A pool cleaner steps forward each time this soft tube pinches its water flow shut, several times a second. Lengths count from the lower face of a rigid plate, 6 mm thick with a 34.8 mm bore, that holds the inlet end. At the other end a pipe of 27.5 mm outside and 25 mm inside enters from 117 mm on, up to a ridge at 135, and a clamp ring of 31 mm bore sits from 124 to 128. The chamber round it narrows from 48 to 42 mm. Flow starts at 4 m³/h, suction reaches 0.3 bar, and debris of 10 mm must pass when it is open. Owners pull it out through the plate's bore by hand. It works in chlorinated water; 30,000 a year.

Silicone bends this often and stands chlorine, and it is soft enough to button through the plate. The wall is 1.8 mm.

The 25 mm round bore flattens to an oval of 33 by 12 mm, 67 mm above the plate's lower face. Its girth there is 75 mm against 79 for the round, so the walls close mostly by bending, not by stretching. The oval still passes 10 mm debris. At 4 m³/h water runs through it at 3.6 m/s and draws the walls in. Five lengthwise ribs on each flat side stiffen the outlet half, so that the waist shuts first.

The inlet neck is 0.6 mm larger in radius than the plate's bore, between beads of 42 and 39 mm. The outlet socket is 0.5 mm tight on the pipe, with a groove for the clamp ring. Two mandrels meet at the waist, and the soft ends stretch to let them out.

The part in CadQuery (millimetres):

```python
"""Diaphragm. Stations are heights along Z, its axis, with the outlet up; the plate's lower face is at Z = 45."""

import cadquery as cq

SEAT_TOP = 51
MOUTH, DIAPHRAGM_L, DIAPHRAGM_BORE_R, MEMBRANE = 40, 140, 12.5, 1.8
PLATE_T = 6
PLATE_BORE_R = 17.4
INLET_BEAD_R, INLET_BACK_BEAD_R = 21, 19.5
WAIST = [(58, 12.5, 12.5), (72, 13.2, 11.7), (92, 15.3, 8.4), (112, 16.5, 6), (128, 15.6, 7.9), (144, 13.3, 11.6), (156, 12.5, 12.5)]  # station, half width and half gap of the bore
OUTLET_R, OUTLET_GRIP, END_SQUEEZE = 16.4, 18, 0.5
RIBS, RIB_PITCH, RIB_T, RIB_FROM, RIB_TO = 5, 4.4, 2, 120, 162
BAND_FROM = 169
BAND_W = 4
BAND_R = 15.6
INNER_R = 13.75
DIAPHRAGM_TOP = MOUTH + DIAPHRAGM_L
PLATE_FROM = SEAT_TOP - PLATE_T


def outline(*corners):
    """A closed sketch through corners (u, v) or (u, v, corner radius)."""
    points = [c[:2] for c in corners]
    flat = cq.Sketch().polygon(points + points[:1])
    for u, v, radius in (c for c in corners if len(c) == 3):
        flat = flat.reset().vertices(cq.selectors.NearestToPointSelector((u, v, 0))).fillet(radius)
    return flat.reset()


def turned(*corners):
    """Half a section (radius, height), revolved about Z."""
    return cq.Workplane("XZ").placeSketch(outline(*corners)).revolve(360, (0, 0, 0), (0, 1, 0))


def oval(station, half_u, half_v):
    """An ellipse in four quarters, whose seam lies on the X axis."""
    stretch = cq.Matrix([[half_u, 0, 0, 0], [0, half_v, 0, 0], [0, 0, 1, station]])
    arcs = [cq.Edge.makeCircle(1, angle1=a, angle2=a + 90).transformGeometry(stretch) for a in (0, 90, 180, 270)]
    return cq.Wire.assembleEdges(arcs)


def loft(sections):
    return cq.Workplane(obj=cq.Solid.makeLoft(sections))


def waist(wall):
    return loft([oval(s, half_w + wall, half_gap + wall) for s, half_w, half_gap in WAIST])


bore, start, end = DIAPHRAGM_BORE_R, WAIST[0][0], WAIST[-1][0]
socket = DIAPHRAGM_TOP - OUTLET_GRIP

# Lengthwise ribs stiffen the outlet side, so that the waist shuts first
ribs = (
    cq.Workplane("XY")
    .workplane(offset=RIB_FROM)
    .rarray(RIB_PITCH, 1, RIBS, 1)
    .rect(RIB_T, 2 * OUTLET_R)
    .extrude(RIB_TO - RIB_FROM)
    .intersect(loft([oval(s, OUTLET_R + 1, half) for s, half in ((RIB_FROM, 7), (RIB_FROM + 16, 13.6), (RIB_TO, OUTLET_R - 1))]))
    .intersect(cq.Workplane("XY").circle(OUTLET_R - 0.3).extrude(RIB_TO + 1))
)

# Inlet bead, with the groove that grips the inlet plate
inlet = turned(
    (0, MOUTH),
    (INLET_BEAD_R, MOUTH, 2.5),
    (INLET_BEAD_R, PLATE_FROM),
    (PLATE_BORE_R + END_SQUEEZE + 0.1, PLATE_FROM),
    (PLATE_BORE_R + END_SQUEEZE + 0.1, SEAT_TOP),
    (INLET_BACK_BEAD_R, SEAT_TOP),
    (INLET_BACK_BEAD_R, SEAT_TOP + 1.5),
    (bore + MEMBRANE + 0.5, start + 1),
    (0, start + 1),
)

# Outlet socket, with the groove for the ring
outlet = turned(
    (0, end - 1),
    (bore + MEMBRANE + 0.5, end - 1),
    (OUTLET_R, socket - 1),
    (OUTLET_R, BAND_FROM),
    (BAND_R, BAND_FROM),
    (BAND_R, BAND_FROM + BAND_W),
    (OUTLET_R, BAND_FROM + BAND_W),
    (OUTLET_R, DIAPHRAGM_TOP, 1),
    (0, DIAPHRAGM_TOP),
)

inlet_bore = turned(
    (0, MOUTH),
    (bore + 3, MOUTH),
    (bore + 0.3, MOUTH + 4, 4),
    (bore + 0.3, start + 0.5),
    (0, start + 0.5),
)
outlet_bore = turned(
    (0, end - 0.5),
    (bore + 0.3, end - 0.5),
    (bore + 0.3, socket),
    (INNER_R - END_SQUEEZE, socket),
    (INNER_R - END_SQUEEZE, DIAPHRAGM_TOP - 1),
    (INNER_R + 0.6, DIAPHRAGM_TOP),
    (0, DIAPHRAGM_TOP),
)

result = (
    waist(MEMBRANE)
    .union(ribs)
    .union(inlet)
    .union(outlet)
    .cut(waist(0))
    .cut(inlet_bore)
    .cut(outlet_bore)
)
```
